Four of these support the steel pan of a laboratory balance, one near each corner, so we need 12,000 a year. Each must also carry static charge from the pan to the aluminium carrier below, since charge disturbs the reading. The pan lifts off many times a day, and the seat must stay behind on the carrier. It goes in by hand.

The carrier offers a flat 10 mm across with a hole through 2.5 mm of metal. The hole tapers from 4.1 mm at the top to 3.9 mm below. Under it is a pocket 7 mm wide and 9 mm deep. The pan's underside lies 3.1 mm above the flat.

The rated load, 45.1 N, may stand over a single seat. A leaning hand can put 200 N there, but steel screws under the pan limit the squeeze to about 1.6 mm. Expect splashes of water and 70% ethanol, at 15 to 35 °C.

I make the seat as a rubber button that snaps into its hole, so it needs neither glue nor a screw. The rubber is EPDM, which stands water and ethanol. A carbon filling makes it conduct, and so it earths the pan. It is compression moulded and parted at the shoulder; the barb is soft enough to strip out of the mould.

The head is 3.09 mm high and 8 mm across at its foot, inside the 10 mm flat. It narrows to 7 mm and has a rounded edge, on which a pan set down askew can slide. The flat on top is about 5.3 mm across, so the rated load presses with 45.1 / 22 = 2 MPa. A hand squeezes the head by about half its height, and rubber recovers from that.

The stem is 3.9 mm thick. Below the metal a barb of 4.7 mm overlaps the hole by 0.4 mm on each side and holds the seat when the pan is lifted. Its end tapers to 2.9 mm, to find the hole.

The part in CadQuery (millimetres):

```python
"""Pan seat. Button of carbon-filled, conductive rubber, which earths the pan through the carrier; its barb snaps under the carrier's web."""

import cadquery as cq

PAN_T = 0.91
PAN_Z = 100
CARRIER_TOP = 96
CARRIER_T = 2.5
SEAT_D = 8
SEAT_STEM = 4

SEAT_H = PAN_Z - PAN_T - CARRIER_TOP

stem, barb = SEAT_STEM / 2 - 0.05, SEAT_STEM / 2 + 0.35

result = (
    cq.Workplane("XZ")
    .polyline([
        (0, -CARRIER_T - 2),
        (stem - 0.5, -CARRIER_T - 2),
        (barb, -CARRIER_T - 0.4),
        (barb, -CARRIER_T),
        (stem, -CARRIER_T),
        (stem, 0),
        (SEAT_D / 2, 0),
        (SEAT_D / 2 - 0.5, SEAT_H),
        (0, SEAT_H),
    ])
    .close()
    .revolve(360, (0, 0, 0), (0, 1, 0))
    .faces(">Z")
    .edges()
    .fillet(1)
)
```
